Under the deck of a toy car, one piece at each end ties the two side rails together. It also carries one end of the beam on which the radar mast stands.

Measured from the middle of its top edge, which touches the deck's underside:

- Rails: inner faces 23.7 mm to either side; each has a slot 3 mm wide and 7 mm high, centred 6.5 mm down, through 3 mm of wood.
- Mast beam: a tongue 3 mm wide and 3 mm deep, centred 19.5 mm to one side, its top level with the deck's underside. It must drop in from above.
- Load from the tongue: 21 N down.
- An axle of 2 mm diameter passes parallel to the piece, 9.5 mm down and 4.7 mm from its middle plane.
- The floor is 24 mm down; keep 5 mm clear.

Assembly is by hand without glue. Yearly need: 40,000.

The rails' slots are 3 mm wide, so this is a laser-cut piece of 3 mm plywood, 47.4 mm long between the rails.

A tab 7.1 mm long at each end presses into the 7 mm slot, with two slits to let it give. The tab reaches 10 mm down, while the beam is only 6.8 mm deep. Each end therefore runs down as a leg 4.7 mm wide, which backs the tab over its full height.

An open notch 3 x 3 mm takes the tongue from above, and the deck then shuts it in. It leaves 3.8 mm of wood below. Because the notch is close to a rail, bending there is only about 103 N mm: 103 / (3 x 3.8² / 6) = 14 MPa, which plywood carries.

At 3 mm thick, the piece clears the 2 mm axle by 2.2 mm.

CAD program (build123d, mm):

```python
"""Cross member."""

from build123d import *

PLY = 3
GRIP = 0.1  # a tab is this much longer than its slot, set on a trial joint for each batch of sheets
LEAD_IN = 0.4  # chamfer on a tab's tip
SLIT = 0.3
SLIT_PITCH = 3.4
SLIT_ROOT = 2  # a tab's slits run on this far into the plate, so that it springs
WALL_TAB = 7
RAIL_Y = 26.7  # outer faces
RAIL_H = 15
BEAM_H = 6.8  # rails and cross members, between their legs
ARCH_R = 1.5
CROSS_LEG = 4.7
CROSS_TAB_DROP = 6.5
MAST_Y = 19.5
BELOW = (Align.CENTER, Align.MAX)
ABOVE = (Align.CENTER, Align.MIN)


def corners(sketch, *points):
    """The corners of a sketch that lie nearest to the given points."""
    return [sketch.vertices().sort_by_distance((x, y, 0))[0] for x, y in points]


def tab(length):
    """A tab that rises from y = 0 through one thickness of plywood."""
    with BuildSketch() as outline:
        Rectangle(length + GRIP, PLY, align=ABOVE)
        chamfer(outline.vertices().group_by(Axis.Y)[-1], LEAD_IN)
    return outline.sketch


def tab_slits(count):
    """The slits that let a tab give as it is pressed in."""
    with BuildSketch() as slits:
        with Locations((0, -SLIT_ROOT)), GridLocations(SLIT_PITCH, 0, count, 1):
            Rectangle(SLIT, PLY + SLIT_ROOT, align=ABOVE)
    return slits.sketch


def arch(length, leg, foot_r):
    """A beam that hangs from y = 0, with a leg at each end."""
    gap = length / 2 - leg
    with BuildSketch() as outline:
        Rectangle(length, RAIL_H, align=BELOW)
        with Locations((0, -BEAM_H)):
            Rectangle(2 * gap, RAIL_H, align=BELOW, mode=Mode.SUBTRACT)
        fillet(corners(outline, (-gap, -BEAM_H), (gap, -BEAM_H)), ARCH_R)
        fillet(corners(outline, (-gap, -RAIL_H), (gap, -RAIL_H)), foot_r)
    return outline.sketch


half = RAIL_Y - PLY
with BuildPart() as member:
    with BuildSketch():
        add(arch(2 * half, CROSS_LEG, ARCH_R))
        with Locations(Location((half, -CROSS_TAB_DROP), -90), Location((-half, -CROSS_TAB_DROP), 90)):
            add(tab(WALL_TAB))
            add(tab_slits(2), mode=Mode.SUBTRACT)
        with Locations((MAST_Y, 0)):
            Rectangle(PLY, PLY, align=BELOW, mode=Mode.SUBTRACT)  # takes the mast bearer's tongue
    extrude(amount=PLY)

result = member.part
```
